A truck's steering gear needs a raised marker that turns with it. The marker trips position switches and, if the control fails, strikes a fixed post.

Datum: the gear's top face, at one screw position 111 mm from the steering axis.

- At this position the 30 mm thick gear has a 9 mm through hole, over an M8 thread in the gearbox below.
- Three inductive switches look down from 20 mm above the gear, on the same radius. They need steel within 3 mm.
- Two posts, 20 mm in diameter, stand on the same radius, 116° either side of the middle position. Their lower ends are 3 mm above the gear.
- Steering must be free to 98° and blocked by 110°.
- Peak steering torque: 550 N·m.
- Sealed from weather, some grease. 200 a year.

The gear's own screw position suggests a plain sleeve under a longer M8 screw. It needs no alignment, since a round part meets the posts the same way from both sides.

With a diameter of 20 mm it touches a post when their centres are 20 mm apart, at 106°, inside the allowed band. At 10 mm high it overlaps the posts by 7 mm. The 8 mm screw head brings the steel to 18 mm, 2 mm below the switches.

The blow is 550 / 0.111 = 5.0 kN, about 6.5 mm above the gear, so it tips the sleeve with 32 N·m. An M8 screw clamping with some 17 kN on a 10 mm radius resists about 170. Friction holds only about 2.5 kN, so the sleeve may shift by its 0.25 mm of play on the screw, and then bend the screw through the 0.5 mm that it has in the gear's 9 mm hole, until the hole's wall takes the rest. These 0.75 mm are 0.4° of steering, so it is still blocked well before 110°, but the screw must be replaced after such a blow.

C45 bright bar already has the outside diameter. The sleeve is drilled 8.5 mm, parted off and zinc-plated.

The model, in build123d:

```python
"""Steering dog."""

from build123d import *

DOG_D = 20


def outline(points, mode=Mode.ADD):
    """In a sketch: the polygon through these points."""
    turning = sum(a[0] * b[1] - a[1] * b[0] for a, b in zip(points, [*points[1:], points[0]]))
    Polygon(*(points if turning > 0 else points[::-1]), align=None, mode=mode)


def turned(profile, mode=Mode.ADD):
    """The (diameter, z) outline, revolved about z."""
    with BuildSketch(Plane.XZ) as section:
        outline([(d / 2, z) for d, z in profile])
    revolve(section.sketch, Axis.Z, mode=mode)


bore = 8.5
d = DOG_D
length = 10

with BuildPart() as ring:
    turned([(bore, 0), (d, 0), (d, length), (bore, length)])

result = ring.part
```
